Filter panel for the side of a pool robot's debris basket. The basket's frame is polypropylene with a flat inner side face.

The opening in that face has these corners, in mm, with y forward and z above the floor: (−119.5, 184.6), (−9.4, 121), (34.4, 107.4), (55.8, 69), (70.1, 39.5), (80.9, 39.5), (80.9, 205.2), (−119.5, 201.6). Two bars 6 mm wide cross it, one from z 128 to 134, the other from y −30 to −24. Flat face continues for 4 mm round the opening before the next wall begins.

Water flows outward through the panel and must leave grains of 0.15 mm behind. If the basket is lifted out clogged and full, up to 173 mm of water stands against the panel, 1.7 kPa at its foot. Expect chlorine, sand and rinsing with a hose. Each machine has two, one a side, so 60,000 a year.

Holding back 0.15 mm grains while passing water freely calls for a woven cloth. I take polyester filter cloth of 100 micron, 0.3 mm thick. A perforated sheet with holes that fine would have far less open area.

The outline follows the opening 3 mm further out on every side. The frame can be moulded round that margin, which holds the cloth along its whole edge without glue or clips. The margin stays 1 mm short of the neighbouring walls, so the cloth doesn't fold up into a corner of the mould.

Flow and standing water both press the cloth outward, on to the frame's bars, so the panel needs no stiffening of its own. All edges are straight and there are no holes. A steel-rule die cuts the panel in one stroke, and turned face about the same panel fits the other side.

CAD program (OpenSCAD, mm):

```openscad
// Side mesh, drawn flat: x here is the brief's y (forward), y is its z (up), both from the same origin, and the thickness runs along z.

$fn = 96;

WALL = 2.5;
CAN_Y = 93.4;
CAN_TOP = 212;
COLLAR = 7;
CAN_FLOOR = [[-128, 182], [-12, 115], [30, 102], [50, 66], [66, 33]];
MESH = 0.3;

module side_mesh_outline(inset = 0) {
    corners = [
        [-126, CAN_FLOOR[0][1] - 1.2],
        for (i = [1:4]) CAN_FLOOR[i],
        [CAN_Y - COLLAR + 1, CAN_FLOOR[4][1]],
        [CAN_Y - COLLAR + 1, CAN_TOP - 0.2],
        [-126, CAN_TOP - 4]
    ];
    offset(delta = -WALL - 1 - inset)
        polygon(corners);
}

linear_extrude(height = MESH)
    side_mesh_outline();
```
